Each valve takes its 24 V supply through two flat pins that stand on a circuit board and reach into a plastic shroud. Distances count from the board's front face.

- Plug: takes blades of 0.8 x 0.5 mm, 2.2 mm apart. The 0.5 mm way lies along the line between them.
- Board: 0.8 mm thick, with a 1.1 mm round hole for each pin and a copper pad round it at the back.
- Cover: its wall lies from 1.0 to 2.1 mm. The hole for each pin is 1.3 mm wide inside and narrows to 1.1 mm.
- Shroud: its mouth is at 8.1 mm, and the pin must stay inside.
- The pads alone must not bear the force of plugging and unplugging.
- Current: 17.4 mA, in indoor air of 0 to 45 °C.
- Quantity: 400,000 a year.

A flat blade can be blanked straight from strip. The strip is 0.5 mm thick, so the rolling mill sets one of the plug's two sizes and the die the other. I chose brass, which blanks cleanly and stands a crooked plug better than soft copper. Tin plating keeps it easy to solder and the contact clean.

Shoulders take the plug's forces. They are 1.8 mm wide and 0.9 mm long, and lie in the 1 mm between board and cover. Pushed, they bear on the board beside its 1.1 mm hole; pulled, they meet the cover round its 1.3 mm hole after 0.1 mm of give. They spread in the blade's wide direction, so 1.7 mm stays free between the two live pins.

The tail is 2 mm long and passes the board by 1.2 mm for the solder. The blade ends at 6.8 mm, 1.3 mm inside the shroud's mouth, where it is safe from knocks. Its last 0.5 mm tapers to 0.4 mm wide to find the contact.

The part in FreeCAD (millimetres):

```python
"""Plug pin. A flat blade; its shoulders lie between the board and the cover, which take the plug's push and pull."""

import FreeCAD as App
import Part
from FreeCAD import Vector

BLADE_T = 0.5
BLADE_W = 0.8
BLADE_L = 6.8
BLADE_TAIL = 2
BLADE_COLLAR = (1.8, 0.9)
BLADE_HALF = [(BLADE_W / 2, -BLADE_TAIL), (BLADE_W / 2, 0), (BLADE_COLLAR[0] / 2, 0), (BLADE_COLLAR[0] / 2, BLADE_COLLAR[1]), (BLADE_W / 2, BLADE_COLLAR[1]),
              (BLADE_W / 2, BLADE_L - 0.5), (BLADE_W / 4, BLADE_L)]
BLADE_PLAN = BLADE_HALF + [(-x, y) for x, y in BLADE_HALF[::-1]]

points = [Vector(x, y, -BLADE_T / 2) for x, y in BLADE_PLAN]
plan = Part.Face(Part.makePolygon(points + points[:1]))
pin = plan.extrude(Vector(0, 0, BLADE_T))

result = pin
Part.show(result)
```
